- Left upright in a centrifuge's chassis; holds lid lock, lid hinge and burst guard.
- Datum: rotor's axis and bench; x right, y rearward, z up, mm.
- Shelf and guard touch its inner face, x −130: M4 at y/z −135, 90/101 and 0/130, 190.
- Floor, z 12: M4 from below at x/y −120/−45, 110. A foot stands below −120/−113; a circuit board fills the floor ahead of y −67.
- Deck, underside z 212.5: M4 at x/y −117/−105, −120/126.5.
- Hinge arm, outside: M5 at y/z 133.5/156, 196; up to 18 N·m.
- Lock bail, outside: M6 pivot at y/z −128.5/180, pulled with 227 N. Its bar, 16 high, crosses at y −150 to −147, rests at z 170 and must stop after swinging 9° up.
- Front cover: Ø6 stud hooks up to x/z −143/143 at y −158.
- Switches: M2 at y/z −140.7, −131.2/160.2 and −107, −97.5/193.2.
- Wires: y/z −112/84.
- 2,000 yearly.

Lock and hinge both load this upright in its own plane, where a flat sheet is stiff. I cut and bend it from 2 mm galvanised steel. The lock's 227 N bears on the pivot hole with 227 / (6 x 2) = 19 MPa. The hinge's 18 N·m puts 18 / 0.04 = 450 N on each arm screw, or 450 / (6.4 x 2) = 35 MPa round its pressed-in nut.

A notch in the front edge, from z 170 to 189.3, lets the bail's bar through and forms both its stops, so no extra parts set the 9° swing.

The bottom flange starts at y −60, behind the circuit board. Ahead of it the web's own edge reaches down to the floor above the front foot. Two tabs meet the deck. A third turns outward, with a 6.4 mm slot open below, so that the front cover's stud can hook up into it. The switches' M2 screws get 2 / 0.4 = 5 turns in the sheet itself and need no nuts.

CAD program (build123d, mm):

```python
"""Left cheek."""

from math import cos, radians, sin
from build123d import *

SEAM = -158
DECK = 214
SKIN = 1.5
PLATE = 2
FLOOR = 12
DECK_SCREWS = [(s * x, y) for x, y in ((117, -105), (120, 126.5)) for s in (-1, 1)]
INLET_Y, INLET_Z, INLET_CUT = 94, 48, (58, 27)
FASCIA_STUDS = [(s * 143, 143) for s in (-1, 1)]
STUD_D = 6
CHEEK_X = 130
CHEEK_OUT = CHEEK_X + PLATE
CHEEK_SCREWS = [(s * 120, y) for y in (-45, 110) for s in (-1, 1)]
SHELF_SCREWS, GUARD_SCREWS = [(-135, 101), (90, 101)], (130, 190)
CLINCH = {4: (5.4, 7.9), 5: (6.4, 8.7)}  # clinch nuts by thread: hole, body
GROMMET_HOLE = 13
CHEEK_GROMMET = (-112, 84)
AIR_WINDOW = (-116, 47)
AIR_WINDOW_SIZE = (56, 42)
ARM_SCREWS = [(133.5, 196), (133.5, 156)]
LOCK_Y = -120
JAW_Z = 210
JAW_H = 7
PIVOT_Y = -128.5
PIVOT_Z = 180
RELEASE = 9
BAR_Y = -150
BAR_Z = 170
BAR_H = 16
SWITCH_HOLES = [(2.3, -11.7), (11.8, -11.7)]
SWITCH_PRESSED = 1.9
SWITCHES = [(-1, (-143, BAR_Z + SWITCH_PRESSED)),  # side, tip of the free button: hooks home, then one under each striker
            *[(s, (LOCK_Y + 10.7, JAW_Z - JAW_H + SWITCH_PRESSED)) for s in (-1, 1)]]
UP = (0, 0, 1)
DOWN = (0, 0, -1)
LEFT = (-1, 0, 0)
RIGHT = (1, 0, 0)
FRONT = (0, -1, 0)


def outline(points):
    """A face through the points; a third number rounds that corner."""
    face = Face(Wire.make_polygon([p[:2] for p in points]))
    for p in points:
        if len(p) > 2:
            face = face.fillet_2d(p[2], [face.vertices().sort_by_distance(p[:2])[0]])
    return face if face.normal_at().Z > 0 else -face


def beside(points, t):
    """The line that lies t to the left of another (to its right, if t is negative)."""
    ways = [(Vector(b[:2]) - Vector(a[:2])).normalized() for a, b in zip(points, points[1:])]
    other = []
    for p, u, v in zip(points, ways[:1] + ways, ways + ways[-1:]):
        q = Vector(p[:2]) + Vector(-u.Y - v.Y, u.X + v.X) * t / (1 + u.dot(v))
        other.append((q.X, q.Y, *[r - t if u.cross(v).Z > 0 else r + t for r in p[2:]]))
    return other


def band(points, t):
    """The section of a sheet along a line."""
    return outline(points + beside(points, t)[::-1])


def flange(edge, out, rise, width, reach, t):
    """A tab bent from the middle of an edge's inner corner, at a radius of one thickness."""
    plane = Plane(edge, out, Vector(out).cross(Vector(rise)))
    return extrude(plane * band([(0, 0), (t, 0, t * 0.9999), (t, reach)], -t), width / 2, both=True)


def holes(plane, points, d, depth, taper=0):
    """Round holes from the plane, against its normal."""
    with BuildSketch(plane) as s, Locations(*points):
        Circle(d / 2)
    extrude(s.sketch, -depth, taper=taper, mode=Mode.SUBTRACT)


def shifted(points, by):
    return [(x + by[0], y + by[1]) for x, y in points]


def level(z):
    return Plane.XY.offset(z)


def side(x):
    return Plane.YZ.offset(x)


def across(y):
    """The plane at y that looks to the front; its own x and y are x and z."""
    return Plane.XZ.offset(-y)


s = -1

front, rear, low, high = SEAM + 2 * PLATE, 147, FLOOR + 2 * PLATE, DECK - SKIN - 2 * PLATE
lift = PIVOT_Z + (PIVOT_Y - BAR_Y) * sin(radians(RELEASE)) + (BAR_Z + BAR_H - PIVOT_Z) * cos(radians(RELEASE))
notch = [(front, lift), (BAR_Y + 7, lift, 1), (BAR_Y + 7, BAR_Z, 1), (front, BAR_Z)]  # both stops of the lock bail
with BuildPart() as p:
    with BuildSketch(side(CHEEK_X)):
        add(outline([(front, FLOOR), (-75, FLOOR), (-75, low), (rear, low), (rear, high), (front, high, 14), *notch]))  # its toe stands over the front foot
    extrude(amount=PLATE)
    if s > 0:
        with BuildSketch(side(CHEEK_X)):
            with Locations((INLET_Y, INLET_Z)):
                RectangleRounded(INLET_CUT[0] + 6, INLET_CUT[1] + 6, 3)
            with Locations(AIR_WINDOW):
                RectangleRounded(*AIR_WINDOW_SIZE, 1)
        extrude(amount=PLATE, mode=Mode.SUBTRACT)
        flange((CHEEK_OUT, AIR_WINDOW[0], AIR_WINDOW[1] + AIR_WINDOW_SIZE[1] / 2), DOWN, RIGHT, AIR_WINDOW_SIZE[0] - 5, 9, PLATE)  # an eave sheds drips
    flange((CHEEK_X, 32.5, low), DOWN, LEFT, 185, 18, PLATE)
    for x, y in DECK_SCREWS[1::2]:
        flange((CHEEK_X, y, high), UP, LEFT, 22, CHEEK_X - x + 7, PLATE)
    x, z = FASCIA_STUDS[1]
    flange((CHEEK_OUT, front, z + 7.5), FRONT, RIGHT, 18, 19, PLATE)
    with BuildSketch(across(SEAM)):
        SlotCenterPoint((x, z - 3), (x, z), STUD_D + 0.4)
    extrude(amount=-PLATE, mode=Mode.SUBTRACT)
    holes(level(FLOOR + PLATE), CHEEK_SCREWS[1::2], CLINCH[4][0], PLATE)
    holes(level(DECK - SKIN), DECK_SCREWS[1::2], CLINCH[4][0], PLATE)
    web = side(CHEEK_OUT)
    holes(web, ARM_SCREWS, CLINCH[5][0], PLATE)
    holes(web, [(PIVOT_Y, PIVOT_Z)], 6.2, PLATE)
    holes(web, [CHEEK_GROMMET], GROMMET_HOLE, PLATE)
    holes(web, [hole for t, tip in SWITCHES if t == s for hole in shifted(SWITCH_HOLES, tip)], 2, PLATE)
    holes(web, SHELF_SCREWS + [(0, z) for z in GUARD_SCREWS], 4.5, PLATE)
    if s < 0:
        mirror(about=Plane.YZ, mode=Mode.REPLACE)

result = p.part
```
